- Clamps a propeller onto a motor that turns clockwise, seen from above, at 14,000 rpm.
- Datum: the motor's propeller seat, 10 mm across. An M5 x 0.8 left-hand stud stands 11.5 mm above it.
- Propeller: plastic hub 11 mm across and 6.5 mm high, with a 5.1 mm bore.
- Torque through the clamped hub: 0.024 N m at most.
- Fitted and removed at the field with a 2 mm steel pin.
- Sister motors have right-hand studs, with plain silver nuts. The two kinds must be told apart at a glance.
- It spins with the rotor, so it must be light and run true.
- Need: 40 a year.

A nut that spins at 14,000 rpm should be round and balanced, so it is turned from 6061-T6 bar. Black anodising marks the left-hand thread. On a clockwise rotor, drag turns the propeller back against the stud and tightens that thread.

Friction at the seat has to carry 0.024 N m. At a mean radius of 3.8 mm and a friction of 0.2, that takes about 32 N of clamping, which a pin gives easily. The 13 mm flange covers the whole 11 mm hub, to spread the load on the plastic.

The stud enters the nut by 11.5 - 6.5 = 5 mm. The thread is 6.3 mm deep and the drilled hole 7.6 mm, so the stud can't bottom before the hub is clamped.

The 2.2 mm cross hole lies 9.3 mm up, 0.6 mm clear of the bore's full width. The point of an ordinary drill goes 1.3 mm deeper and breaks into it. That does no harm, as the stud ends well below and the pin bears on the walls at either side. The dome is about 7 mm across there, and closes in a round nose at 12.5 mm.

A 2 mm cross hole would give the 2 mm pin no play, and anodising would narrow it further. At 2.2 mm the pin has about 0.2 mm of play and slides in by hand.

CAD program (build123d, mm):

```python
"""Black nut. Its flange bears on the propeller's hub at z = 0, which is 6.5 above the motor's propeller seat."""

from build123d import *

STUD_D = 5
NUT_H, NUT_FLANGE_D, NUT_FLANGE_H = 12.5, 13, 1.5
NUT_DOME_D, NUT_NOSE_R = 11, 2.8
NUT_TOMMY_D, NUT_TOMMY_Z = 2.2, 9.3  # takes a 2 mm pin, with play left after anodising
NUT_EDGE = 0.3
NUT_TAP_DRILL, NUT_THREAD_L, NUT_BORE_L = 4.2, 6.3, 7.6
UP = (Align.CENTER, Align.CENTER, Align.MIN)


def nut_dome():
    """The dome's flank: its radius, and where (r, z) it meets the round nose. It stands square on the flange."""
    side, rise = NUT_DOME_D / 2 - NUT_NOSE_R, NUT_H - NUT_NOSE_R - NUT_FLANGE_H
    reach = (side**2 + rise**2) / (2 * side)
    return reach + NUT_NOSE_R, (NUT_NOSE_R * (reach - side) / reach, NUT_H - NUT_NOSE_R + NUT_NOSE_R * rise / reach)


flank_r, blend = nut_dome()
flange, foot = NUT_FLANGE_D / 2, (NUT_DOME_D / 2, NUT_FLANGE_H)
with BuildPart() as nut:
    with BuildSketch(Plane.XZ):
        with BuildLine():
            Polyline((0, NUT_H), (0, 0), (flange - NUT_EDGE, 0), (flange, NUT_EDGE), (flange, NUT_FLANGE_H - NUT_EDGE), (flange - NUT_EDGE, NUT_FLANGE_H), foot)
            RadiusArc(foot, blend, -flank_r)
            RadiusArc(blend, (0, NUT_H), -NUT_NOSE_R)
        make_face()
    revolve(axis=Axis.Z)
    Cylinder(NUT_TAP_DRILL / 2, NUT_BORE_L, align=UP, mode=Mode.SUBTRACT)
    Cylinder(STUD_D / 2, NUT_THREAD_L, align=UP, mode=Mode.SUBTRACT)
    Cone(STUD_D / 2 + NUT_EDGE, STUD_D / 2, NUT_EDGE, align=UP, mode=Mode.SUBTRACT)
    with Locations((0, 0, NUT_TOMMY_Z)):
        Cylinder(NUT_TOMMY_D / 2, NUT_FLANGE_D, rotation=(0, 90, 0), mode=Mode.SUBTRACT)

result = nut.part
```
